A robot arm needs its long link between shoulder and elbow. Turned end flanges close it at both ends; their shoulders stand 413 mm apart, and they will be machined to suit your section. Each has a sleeve that reaches 25 mm inside and is bonded. A Ø3 locating pin enters each sleeve radially, 12.5 mm from the link's end. The pins decide whether the shoulder's and elbow's axes lie parallel.

Loads: up to 330 N m in bending or in twist. A 10 kg tool (98 N) hangs 819 mm beyond the elbow end, square to the link. Bending of this part alone may let it sink by 0.5 mm at most.

Stay within Ø120, the elbow's barrel. Three thin cables run inside. Dust and cleaner outside. 20 a year.

Stiffness decides, not strength. Drawn 6061-T6 tube of Ø110 × 4 mm has a second moment of 1.87 × 10⁶ mm⁴. The tool then sinks by 98 × (1,232³ − 819³) / (3 × 68,900 × 1.87 × 10⁶) = 0.33 mm. A tube of Ø86 × 3 would let it sink by 0.93 mm and fail. At 330 N m the bending stress is only 330,000 / 34,060 = 9.7 MPa.

The tube is sawn a little too long, and both ends are then faced square to 413 mm, because the flanges' shoulders seat on them. A saw cut 0.5 mm out of square across Ø110 would tilt a joint's axis by 0.26°, which the pins can't correct. Apart from the two pin holes it needs no other shaping. A round section carries twist as well as bending, and its large bore leaves ample room for the cables.

Both Ø3 holes go through the same side of the wall, 12.5 mm from each end, and are reamed in one jig. The jig sets the two flanges to each other, so the joints' axes come out parallel without measuring every arm. The tube is anodised against cleaner.

The model, in CadQuery:

```python
"""Upper tube."""

import cadquery as cq

UPPER_ARM = 613
HEAD_SINK = 0.3  # the locating pin's outer end lies this far under the tube's face
CLOCK_PIN = (3, 8)
LARGE_PORT = 96
MEDIUM_PORT = 74
UPPER_TUBE = 110
UPPER_TUBE_WALL = 4
FLARE = 24
COLLAR = 6
LAP = 25
CROSS_PIN = 180  # where round the tube a pin clocks its end flanges
UPPER_SPAN = UPPER_ARM - LARGE_PORT - MEDIUM_PORT


def cross_pins(tube, *heights):
    """The holes for the pins through tube and sleeve. Both holes of a tube are drilled in one jig, which sets the axes at its ends parallel."""
    pin, depth = CLOCK_PIN
    return (
        cq.Workplane("YZ", origin=(tube / 2 - HEAD_SINK - depth, 0, 0))
        .pushPoints([(0, z) for z in heights])
        .circle(pin / 2)
        .extrude(depth + 1)
        .rotate((0, 0, 0), (0, 0, 1), CROSS_PIN)
    )


d = UPPER_TUBE
wall = UPPER_TUBE_WALL
length = UPPER_SPAN - FLARE - COLLAR

result = (
    cq.Workplane("XY")
    .circle(d / 2)
    .circle(d / 2 - wall)
    .extrude(length)
    .cut(cross_pins(d, LAP / 2, length - LAP / 2))
)
```
